- Closes the 60 ml water tank of a window robot for good, and holds the filling neck and the outlet. 50,000 a year.
- Datum: robot's centre, x and y in mm; z from the glass.
- ABS tank: rim at z = 47.3, wall 1.6. Outline corners, rounded at 3.5: (23, 44), (56.3, 44), (56.3, 100), (49, 114), (31.5, 114), (31.5, 127), (19, 127), (19, 112), (15, 108), (15, 101), (23, 77.5).
- Filling at (24.2, 104.1): a soft cap's 10.5 mm plug seals in it, with the cap's underside at z = 54.5. The neck passes a 13.6 mm hole in a wall from z = 50.8 to 52.2. A 2 mm foam ring, 13.3 mm bore and 18 mm outside, must be squeezed under that wall.
- Outlet at (39, 76): a 2.5 mm bore hose hangs inside; another, also 2.5 mm bore, leaves toward -y at z = 51.4.
- Pump pressure 10 kPa. Robot's cover at z = 55.

It must weld to an ABS tank, so it is ABS too, injection moulded. The plate is 1.6 mm thick and follows the tank's outline. A lip 1.5 mm deep drops inside the wall with 0.1 mm of play and places the lid for welding. Flat on flat, an ultrasonic weld between plate and rim can't be trusted to hold water. So the plate's underside has a pointed ridge to melt, 0.3 mm high and of 60 degrees, all round at 0.8 mm in from the outline, over the middle of the tank's wall. As it melts, the plate comes down on the rim.

The neck has a 10 mm bore, so the cap's plug is squeezed by 0.5 mm, and a widened mouth to lead it in. Outside it starts at 13.2 mm and tapers through the 13.6 mm hole. A land round its foot at z = 49.4 leaves 1.4 mm for the 2 mm foam ring, which keeps spilt water out of the robot.

At the outlet a 2.95 mm nipple below stretches its hose for a tight hold. Above, a small square block turns the water into a level nipple that reaches 8.5 mm from the outlet's axis. One slide in the mould forms it. The block ends at z = 53.6, under the cover.

CAD program (FreeCAD, mm):

```python
"""Tank lid. Welded on the tank."""

import math
import FreeCAD as App
import Part
from FreeCAD import Vector

THIN = 1.6
FINE_DRAFT = 0.6
HEIGHT = 57
WELL_AT = (28.4, 99.8)
WELL_ANGLE = -46
CAP_THICK = 2.5
CAP_NECK = -6
TANK_CORNERS = [(23, 44), (56.3, 44), (56.3, 100), (49, 114), (31.5, 114), (31.5, 127), (19, 127), (19, 112), (15, 108), (15, 101), (23, 77.5)]  # 60 ml
TANK_TOP = 47.3
RIDGE = 0.3  # melts in the weld
NECK_BORE = 10
FILLER_LAND = 49.4
SPIGOT = 3.2
SPIGOT_BORE = 1.3
PICKUP_AT = (39, 76)
ELBOW_Z = 51.4
PICKUP_NIPPLE = (2.95, 1.1)


def polar(r, angle, about=(0, 0)):
    return about[0] + r * math.cos(math.radians(angle)), about[1] + r * math.sin(math.radians(angle))


NECK_AT = polar(CAP_NECK, WELL_ANGLE, WELL_AT)


def pillar(spot, d, root, tip, draft=FINE_DRAFT):
    """Round boss or cored hole, d across at the root or mouth."""
    base, axis, long = Vector(*spot, root), Vector(0, 0, tip - root), abs(tip - root)
    if not draft:
        return Part.makeCylinder(d / 2, long, base, axis)
    return Part.makeCone(d / 2, d / 2 - long * math.tan(math.radians(draft)), long, base, axis)


def block(spot, wide, root, tip, draft=FINE_DRAFT):
    """Square boss, wide across at the root, narrowing toward the tip."""
    wires = []
    for z in (root, tip):
        h = wide / 2 - abs(z - root) * math.tan(math.radians(draft))
        corners = [(-h, -h), (h, -h), (h, h), (-h, h), (-h, -h)]
        wires.append(Part.makePolygon([Vector(spot[0] + x, spot[1] + y, z) for x, y in corners]))
    return Part.makeLoft(wires, True, True)


def turned(points, spot):
    """Revolves an outline of (radius, height) about an upright axis at the spot."""
    outline = Part.makePolygon([Vector(r, 0, z) for r, z in points + points[:1]])
    solid = Part.Face(outline).revolve(Vector(0, 0, 0), Vector(0, 0, 1), 360)
    return solid.translated(Vector(*spot, 0))


def tank_plan(inset, z):
    """Outline of the tank at the height z, with rounded corners, moved inward by inset."""
    corners = [Vector(x, y, z) for x, y in TANK_CORNERS]
    radius = 3.5
    arcs = []
    for i, corner in enumerate(corners):
        before = (corner - corners[i - 1]).normalize()
        after = (corners[(i + 1) % len(corners)] - corner).normalize()
        # inward normals of the two sides
        n1, n2 = Vector(-before.y, before.x, 0), Vector(-after.y, after.x, 0)
        turn = 1 if before.cross(after).z > 0 else -1  # -1 at an inner corner
        centre = corner + (n1 + n2) * (turn * radius / (1 + n1.dot(n2)))
        reach = turn * (radius - turn * inset)
        middle = (n1 + n2).normalize()
        arcs.append([centre - n * reach for n in (n1, middle, n2)])
    edges = []
    for i, (start, mid, end) in enumerate(arcs):
        edges.append(Part.Arc(start, mid, end).toShape())
        edges.append(Part.LineSegment(end, arcs[(i + 1) % len(arcs)][0]).toShape())
    return Part.Wire(edges)


def tank_slab(inset, root, tip):
    return Part.Face(tank_plan(inset, root)).extrude(Vector(0, 0, tip - root))


ELBOW, ELBOW_D, ELBOW_LONG = Vector(*PICKUP_AT, ELBOW_Z), 4.4, 8.5
ELBOW_DIR = Vector(0, -1, 0)


def spigot(start, end):
    """A tapered nipple for the hose, along the elbow."""
    return Part.makeCone(SPIGOT / 2 + 0.05, SPIGOT / 2 - 0.05, end - start, ELBOW + ELBOW_DIR * start, ELBOW_DIR)


def elbow_bore():
    return Part.makeCone(SPIGOT_BORE / 2 - 0.05, SPIGOT_BORE / 2, ELBOW_LONG + 0.7, ELBOW - ELBOW_DIR * 0.7, ELBOW_DIR)


top, neck = HEIGHT - CAP_THICK, NECK_BORE / 2

# ridge of 60 degrees for the weld, over the middle of the tank's wall: the outer flank, then the inner; its edge is 0.04 wide
flanks = []
for side in (-1, 1):
    edge, foot = THIN / 2 + side * 0.02, THIN / 2 + side * (0.02 + RIDGE * math.tan(math.radians(30)))
    flanks.append(Part.makeLoft([tank_plan(edge, TANK_TOP - RIDGE), tank_plan(foot, TANK_TOP)], True, True))
ridge = flanks[0].cut(flanks[1])

# lip, plate and neck
lip = tank_slab(THIN + 0.1, TANK_TOP, TANK_TOP - 1.5).cut(tank_slab(THIN + 1.2, TANK_TOP, TANK_TOP - 1.5))
plate = tank_slab(0, TANK_TOP, TANK_TOP + THIN)
land = pillar(NECK_AT, NECK_BORE + 8.4, TANK_TOP + THIN, FILLER_LAND, draft=0)
collar = pillar(NECK_AT, NECK_BORE + 3.2, TANK_TOP + THIN, top)
neck_bore = turned([(0, TANK_TOP), (neck - 0.1, TANK_TOP), (neck, top - 0.4), (neck + 0.4, top), (0, top)], NECK_AT)

# outlet: a nipple below for the pick-up, and an elbow above for the pump's hose
elbow = block(PICKUP_AT, ELBOW_D, TANK_TOP + THIN, ELBOW_Z + ELBOW_D / 2)
hose_nipple = spigot(ELBOW_D / 2 - 0.2, ELBOW_LONG)
pickup_nipple = pillar(PICKUP_AT, PICKUP_NIPPLE[0], TANK_TOP, TANK_TOP - 4.5, draft=0)
pickup_bore = pillar(PICKUP_AT, PICKUP_NIPPLE[1], TANK_TOP - 4.5, ELBOW_Z, draft=0)

lid = plate.multiFuse([ridge, lip, land, collar, elbow, hose_nipple, pickup_nipple]).removeSplitter()
for bore in (neck_bore, pickup_bore, elbow_bore()):
    lid = lid.cut(bore)

result = lid.removeSplitter()
Part.show(result)
```
